Each port of our DN65 ball valve has a PTFE seat that must be pressed onto the Ø110 ball. This part carries the seat and slides along the port. Distances in mm from the ball's centre.

The seat is a ring from 39.8 to 50, Ø70 inside and Ø79 outside, narrowing from Ø79 at 46 to Ø76.5 at 41. It touches the ball between Ø70 and Ø76, needs support close to the ball, and is renewed together with this part.

The body's bore is Ø82 up to 110, then Ø101. The elbow's end face stands at 116, with bores of Ø79 to 126.2 and Ø70 to 134. A 69 × 5.3 O-ring seals in the Ø79 bore. Twelve springs on Ø92 push toward the ball with 137 N each, their ends at 115.

Allow 1 of travel backward, and 1 forward for wear. Line pressure of 16 bar, from either side, must help the seat to seal. Passage Ø65; water, oils, mild chemicals, −10 to 130 °C; 1,500 a year.

Every surface is round about one axis, so the carrier is turned, from thick tube to save boring out the Ø65 passage. 304 resists the liquids and is soft enough to roll.

That matters at the front. The seat drops into a groove, and a rim 1.4 thick and 5 long is rolled in from Ø79 to Ø76.5 over its tapered side. It can't come out in the flow. Rim and inner wall back the PTFE to about 1 from the ball, and still clear the ball after 1 of wear.

A Ø100 collar, 4 thick, takes the springs: 12 × 137 = 1,640 N, or 2.4 MPa on the land. It has 1 of room on either side.

Behind it the outside steps from Ø78.7 to a Ø69.7 tail, and the O-ring sits on the tail, behind the step. The seat's land lies between the ring's inner and outer diameters, so pressure from either side pushes the seat onto the ball. The tail's end is bevelled at 30° so that the ring slips on.

The part in build123d (millimetres):

```python
"""Seat carrier."""

import math
from build123d import *

DN = 65
JOINT_FACE = 120
JOINT_GAP = 2
SPIGOT_L = 6
RECESS_AT = JOINT_FACE + JOINT_GAP - SPIGOT_L
LEAD_IN = 1
SEAT_BORE = 70
SEAT_NOSE_D = 76.5
SEAT_D = 79
SEAT_BACK = 50
CARRIER_D, CARRIER_AT, CARRIER_PLAY, CARRIER_BEVEL, RIM_L = 82, 41, 0.15, (43.6, 45.6), 5  # its rim is rolled in over the seat
CARRIER_COLLAR_D = 100
CARRIER_COLLAR_T = 4
CARRIER_LIFT = 1
COLLAR_BACK = RECESS_AT - CARRIER_LIFT
STEP_D, STEP_END, TAIL_D, TAIL_END, TAIL_PLAY = 79, 120, 70, 132, 0.3  # both slide in the elbow
DIE_DRAFT = 2


def lean(height, angle=DIE_DRAFT):
    """How far a drafted wall draws in over this height."""
    return height * math.tan(math.radians(angle))


def turned(*corners):
    """Half the section of a round piece, from its corners as (diameter, height)."""
    with BuildSketch(Plane.XZ) as section:
        Polygon(*[(d / 2, z) for d, z in corners], align=None)
    return section.sketch


def carrier_tail():
    """The carrier's outside behind its collar, from the end forward."""
    step, tail = STEP_D - TAIL_PLAY, TAIL_D - TAIL_PLAY
    return [(tail - 2 * lean(LEAD_IN, 30), TAIL_END), (tail, TAIL_END - LEAD_IN), (tail, STEP_END), (step, STEP_END), (step, COLLAR_BACK)]


rolled = SEAT_D - SEAT_NOSE_D

sleeve, root, collar = CARRIER_D - CARRIER_PLAY, CARRIER_AT + RIM_L, COLLAR_BACK - CARRIER_COLLAR_T
groove = [(DN, CARRIER_BEVEL[1]), (SEAT_BORE, CARRIER_BEVEL[0]), (SEAT_BORE, SEAT_BACK), (SEAT_D, SEAT_BACK)]
rim = [(SEAT_D, root), (SEAT_D - rolled, CARRIER_AT), (sleeve - rolled, CARRIER_AT), (sleeve, root)]
outside = [(sleeve, collar), (CARRIER_COLLAR_D, collar), (CARRIER_COLLAR_D, COLLAR_BACK), *carrier_tail()[::-1]]
with BuildPart() as carrier:
    revolve(turned(*groove, *rim, *outside, (DN, TAIL_END)), Axis.Z)

result = carrier.part
```
